A drone lands on level skids of 20 mm aluminium tube, and each leg, also a 20 mm tube, comes down onto its skid 4.9° off square. Two halves clamp them together; this is the half that faces the screws' points. Measured from the crossing of the axes, the leg's end stops 11.8 mm away. The other half brings two 3.5 mm thread-forming screws, 16.2 mm above the skid's axis and 16.3 mm to each side of the leg. A hard landing sends up to 310 N down a leg, with mud and pesticide about. At four to a drone, the maker needs 80,000 a year.

Because the leg leans, a half turned over would lean the wrong way, so the two halves can't be one piece. That leaves me free to give this one both threads and the other both screw heads, so all the screws go in from one side.

I mould it in glass-filled nylon, with two bosses 8.6 mm high and tapered pilot holes. The screws form their own threads, and there are no nuts to lose. The face stops 0.4 mm short of the tubes' middle plane, so that tightening squeezes both tubes.

The shell is about 2.5 mm thick. It runs 52 mm along the skid and reaches 40 mm up from the skid's axis, so it holds the last 28 mm of the leg, and a web in the corners ties both arms to the bosses. The bores are plain: if a hard landing makes the leg slip, its end meets the skid within 2 mm and the load goes from metal to metal.

Everything opens toward the clamping face, so a two-plate mould without slides will do.

The part in build123d (millimetres):

```python
"""Skid clamp back. The tubes' axes cross at the origin: x runs along the skid, y points up from it on the leg's side, and z away from the other half."""

import math
from collections import namedtuple
from build123d import *

DRAFT = 1.0
PIN_DRAFT = 0.6
CLEAR = {3: 3.4, 4: 4.5, 5: 5.5, 6: 6.4, 2.9: 3.3, 3.5: 3.9, 4.2: 4.7}  # clearance holes
PILOT = {2.9: 2.35, 3.5: 2.85, 4.2: 3.45}  # mouths of the pilots for thread-forming screws
REAR_Z = 466
FRAME_Z = REAR_Z
WALL = 3
BELLY_Z = FRAME_Z - WALL
LEG_D = 20
LEG_X = 163
LEG_FRONT_Y = 24
LEG_REAR_Y = -175
LEG_SPLAY = 10.5
LEG_RAKE = 5
CLAMP_WALL, CLAMP_GAP, CLAMP_SEAT, CLAMP_BOSS, CLAMP_REACH = 2.5, 0.4, 5, 9, 6.2
PEG_HOLE = 4
PEG_L = 2
BARB_Z = 19.5
TEE_STUD = 20
TEE_LUG = -11
UP, DOWN = Vector(0, 0, 1), Vector(0, 0, -1)
X, Y = Vector(1, 0, 0), Vector(0, 1, 0)
FOOTED = (Align.CENTER, Align.CENTER, Align.MIN)
CUT = Mode.SUBTRACT
Leg = namedtuple("Leg", "top way side fore")
LEGS = [Leg(Vector(side * LEG_X, y, BELLY_Z), Vector(side * math.tan(math.radians(LEG_SPLAY)), fore * math.tan(math.radians(LEG_RAKE)), -1).normalized(), side, fore)
        for y, fore in ((LEG_FRONT_Y, 1), (LEG_REAR_Y, -1)) for side in (1, -1)]
SKID_SLANT = 90 - LEGS[0].way.get_angle(Y)


def lean(height, angle=DRAFT):
    return abs(height) * math.tan(math.radians(angle))


def at(points, z):
    return [(x, y, z) for x, y in points]


def outline(corners, inset=0, on=Plane.XY):
    """A face from corners (x, y, radius), anticlockwise, drawn in by inset."""
    points, turns = [Vector(c[0], c[1]) for c in corners], []
    for k, (p, c) in enumerate(zip(points, corners)):
        a, b = (p - points[k - 1]).normalized(), (points[(k + 1) % len(points)] - p).normalized()
        bend = math.atan2(a.cross(b).Z, a.dot(b))
        inward, half = UP.cross(a + b).normalized(), abs(bend) / 2
        p = p + inward * (inset / math.cos(half))
        r = max(c[2] - math.copysign(1, bend) * inset, 0.5) if len(c) > 2 and c[2] else 0
        turns.append((p - a * r * math.tan(half), p + inward * math.copysign(r / math.cos(half) - r, bend), p + b * r * math.tan(half), r))
    edges = []
    for turn, following in zip(turns, turns[1:] + turns[:1]):
        edges += [Edge.make_three_point_arc(*turn[:3])] if turn[3] else []
        edges.append(Edge.make_line(turn[2], following[0]))
    return on * Face(Wire(edges))


def tiers(corners, rows, on=Plane.XY, mode=Mode.ADD, ruled=True):
    """A loft through one outline at rows of (height, inset)."""
    return loft([outline(corners, inset, on.offset(z)) for z, inset in rows], ruled=ruled, mode=mode)


def turned(profile, on=Plane.XY, mode=Mode.ADD):
    """A revolve of (radius, height[, corner radius]) about the normal of a plane."""
    return revolve(outline(profile, on=Plane(on.origin, on.x_dir, -on.y_dir)), Axis(on.origin, on.z_dir), mode=mode)


def pegs(places, d, length, way=UP, draft=0.0, mode=Mode.ADD):
    """Bosses that start with diameter d and narrow by the draft."""
    with Locations(*[Plane(p, z_dir=way) for p in places]):
        if draft:
            return Cone(d / 2, d / 2 - lean(length, draft), length, align=FOOTED, mode=mode)
        return Cylinder(d / 2, length, align=FOOTED, mode=mode)


def holes(places, d, depth, way=DOWN, draft=0.0):
    pegs(places, d, depth, way, draft, CUT)


Tee = namedtuple("Tee", "run_d run_l branch_d branch_l slant ears peg_at")
SKID_TEE = Tee(LEG_D, 52, LEG_D, 40, SKID_SLANT, (), None)


def tee_screws(tee, hand=1):
    y, slant = tee.run_d / 2 + CLAMP_REACH, math.radians(hand * tee.slant)
    return [(y * math.tan(slant) + side * (tee.branch_d / 2 + CLAMP_REACH) / math.cos(slant), y) for side in (-1, 1)] + [(x, -y) for x in tee.ears]


def tee_bores(tee, hand, mode=CUT):
    pegs([(-tee.run_l / 2 - 8, 0, 0)], tee.run_d, tee.run_l + 16, X, mode=mode)
    turned([(0, 0), (tee.branch_d / 2 - 0.5, 0), (tee.branch_d / 2, tee.run_d / 2 + 0.3), (tee.branch_d / 2, tee.branch_l + 8), (0, tee.branch_l + 8)],
           Plane((0, 0, 0), DOWN, Y.rotate(Axis.Z, -hand * tee.slant)), mode)


tee = SKID_TEE
hand = -1
stud = False

screws = tee_screws(tee, hand)
heads = [p for p in screws if (hand > 0 if tee.slant else p[0] > 0)]
pilots = [p for p in screws if p not in heads]
branch = Plane((0, 0, 0), DOWN, Y.rotate(Axis.Z, -hand * tee.slant))
run, limb, end = tee.run_d / 2 + CLAMP_WALL, tee.branch_d / 2 + CLAMP_WALL - 0.2, tee.run_l / 2
with BuildPart() as half:
    turned([(0, -end - 2), (run, -end), (run, end), (0, end + 2)], Plane((0, 0, 0), DOWN, X))
    turned([(0, 0), (limb, 0), (limb, tee.branch_l), (0, tee.branch_l + 2)], branch)
    (left, y), (right, _), tip = *screws[:2], branch.z_dir * (tee.branch_l - 2)
    webs = [[(1 - end, 0), (end - 1, 0), (right + 3, y + 1), (tip.X + limb - 2, tip.Y - 2), (tip.X - limb + 2, tip.Y - 2), (left - 3, y + 1)]]
    if len(tee.ears) > 1:
        webs.append([(3 - end, -y - 11, 6), (end - 3, -y - 11, 6), (end - 1.5, 0), (1.5 - end, 0)])
    for web in webs:
        tiers(web, [(0, 0), (CLAMP_GAP + CLAMP_WALL, 0.1)])
    for places, height in ((heads, CLAMP_SEAT), (pilots, CLAMP_BOSS)):
        if places:
            pegs(at(places, 0), 9, height, UP, DRAFT)
    split(bisect_by=Plane.XY.offset(CLAMP_GAP))
    if stud:  # this clamp has none
        pegs([(0, BARB_Z + TEE_LUG, TEE_STUD)], 7, 9, DOWN, -DRAFT)
        holes([(0, BARB_Z + TEE_LUG, TEE_STUD)], PILOT[2.9], 7.3, DOWN, PIN_DRAFT)
    tee_bores(tee, hand)
    if tee.peg_at:  # pegs for holes in the tubes; this clamp has none
        pegs([(0, 0, tee.run_d / 2 - PEG_L), (0, tee.peg_at, tee.branch_d / 2 - PEG_L)], PEG_HOLE - 0.4, PEG_L + 0.5, UP, -4)
    for places, size in ((heads, CLEAR[3.5]), (pilots, PILOT[3.5])):
        if places:
            holes(at(places, CLAMP_GAP), size, CLAMP_BOSS, UP, PIN_DRAFT)

result = half.part
```
